Between a quadcopter's battery and its flight board we need a carrier. Datum: body centre line, midships, ground; y aft, mm. Below are body posts that end at z 28.8: four with 1.35 holes at (±16.8, -28) and (±16.8, 50), and two with 1.4 pins at (15.9, -16) and (-15.9, 15). The battery, 28 wide with its top at z 28.5, slides in underneath from the tail. The board is 36 x 56 x 0.8, centred at y -6, underside at z 32.9. It has 1.6 holes at (±15, -21) and (±15, 9), and 1.5 holes at (15.8, 2.4) and (-15.8, -9.5). Its power header hangs down to the battery, 12 wide about x -5.5, from y -27.3 to -17. Seating a plug at x ±7.2 pushes the board lengthwise with 20 N. Mass matters. Make 100,000 a year.

Only 4.1 mm separates the posts from the board, so the carrier is a flat ABS moulding, 1.1 mm thick, with small posts on top. It clears the battery by 0.3 mm.

Four posts take the board's screws. Two more carry 1.4 mm pins that enter the board's 1.5 mm holes. The pins take the plug's push: the nearer one gets 20 x 23 / 31.6 = 14.6 N, 0.5 mm above its root, and sees 27 MPa there, which ABS stands.

Two windows of 22 x 28 mm save about 1.4 g. A third, 13 x 11.6 mm, lets the header through, so board and header go in together from above.

At the tail the last 2.5 mm of the plate ramps up by 0.7 mm across the bay. A battery that enters slightly high is led under it instead of striking an edge. The windows and posts all draw vertically.

The model, in FreeCAD:

```python
"""Deck. Roof of the battery bay; it carries the flight board."""

import math
import FreeCAD as App
import Part
from FreeCAD import Vector

PACK_WIDTH = 28
PACK_FRONT = -21
BAY = PACK_WIDTH / 2 + 0.3
DECK_Y, DECK_Z = (-32, 54), (28.8, 29.9)
DECK_SCREWS, DECK_PINS = [(s * 16.8, y) for y in (-28, 50) for s in (1, -1)], [(15.9, -16), (-15.9, 15)]
CONTACT_X = -5.5
CONTACT = (10, 6, 4.4)
FLIGHT_Y = -6
FLIGHT_Z = 32.9
FLIGHT_SCREWS, FLIGHT_PINS = [(s * 15, y) for y in (-15, 15) for s in (1, -1)], [(15.8, 8.4), (-15.8, -3.5)]  # on the flight board
PIN_D, PIN_PLAY, PIN_POST_D = 1.4, 0.1, 2.6  # the pins that locate deck and flight board
SMALL = (1.1, 1.6, 3, 3.1)
MEDIUM = (1.35, 1.9, 3.7, 3.8)
PILOT, CLEAR, BOSS, WELL = range(4)


def pin(at, z0, z1, d, draft=0.6):
    """A round boss or hole, d across at z0, that narrows toward z1."""
    base, direction, height = Vector(*at, z0), Vector(0, 0, z1 - z0), abs(z1 - z0)
    if not draft:
        return Part.makeCylinder(d / 2, height, base, direction)
    return Part.makeCone(d / 2, d / 2 - height * math.tan(math.radians(draft)), height, base, direction)


def bar(section, x0, x1):
    """That outline in y and z, drawn along x."""
    points = [Vector(x0, y, z) for y, z in section]
    return Part.Face(Part.makePolygon(points + points[:1])).extrude(Vector(x1 - x0, 0, 0))


def rounded_plate(x, y, width, length, radius):
    """A plate as thick as the deck, centred on x and y, with round corners."""
    plate = Part.makeBox(width, length, DECK_Z[1] - DECK_Z[0], Vector(x - width / 2, y - length / 2, DECK_Z[0]))
    return plate.makeFillet(radius, [e for e in plate.Edges if e.BoundBox.ZLength > 0.5])


def pilot_pin(at, z, high):
    """A locating pin with a pointed end."""
    return pin(at, z, z + high - 0.3, PIN_D, 0).fuse(pin(at, z + high - 0.3, z + high, PIN_D, 40))


def on_flight_board(places):
    return [(x, y + FLIGHT_Y) for x, y in places]


deck = rounded_plate(0, sum(DECK_Y) / 2, 39.6, DECK_Y[1] - DECK_Y[0], 3)
openings = [rounded_plate(0, y, 22, 28, 3) for y in (1, 33)]
openings.append(rounded_plate(CONTACT_X, PACK_FRONT - 1.2, CONTACT[0] + 3, 11.6, 0.8))  # the contact block and its blades pass here
openings += [pin(p, *DECK_Z, MEDIUM[CLEAR], 0) for p in DECK_SCREWS]
openings += [pin(p, *DECK_Z, PIN_D + PIN_PLAY, 0) for p in DECK_PINS]
deck = deck.cut(openings)

# its rear edge turns up, and leads the battery in
lip, lead_in = [
    bar([(DECK_Y[1] - 2.5, z), (DECK_Y[1], z), (DECK_Y[1], z + 0.7)], -half, half)
    for z, half in ((DECK_Z[1], BAY + 1), (DECK_Z[0], BAY))
]
deck = deck.fuse(lip).removeSplitter().cut(lead_in)

posts = [pin(p, FLIGHT_Z, DECK_Z[1], SMALL[BOSS] + 0.4, -1) for p in on_flight_board(FLIGHT_SCREWS)]
for p in on_flight_board(FLIGHT_PINS):
    posts += [pin(p, FLIGHT_Z - 0.1, DECK_Z[1], PIN_POST_D, -1), pilot_pin(p, FLIGHT_Z - 0.1, 1.4)]
deck = deck.fuse(posts).removeSplitter()
deck = deck.cut([pin(p, FLIGHT_Z, DECK_Z[0], SMALL[PILOT], 0) for p in on_flight_board(FLIGHT_SCREWS)])

result = deck.removeSplitter()
Part.show(result)
```
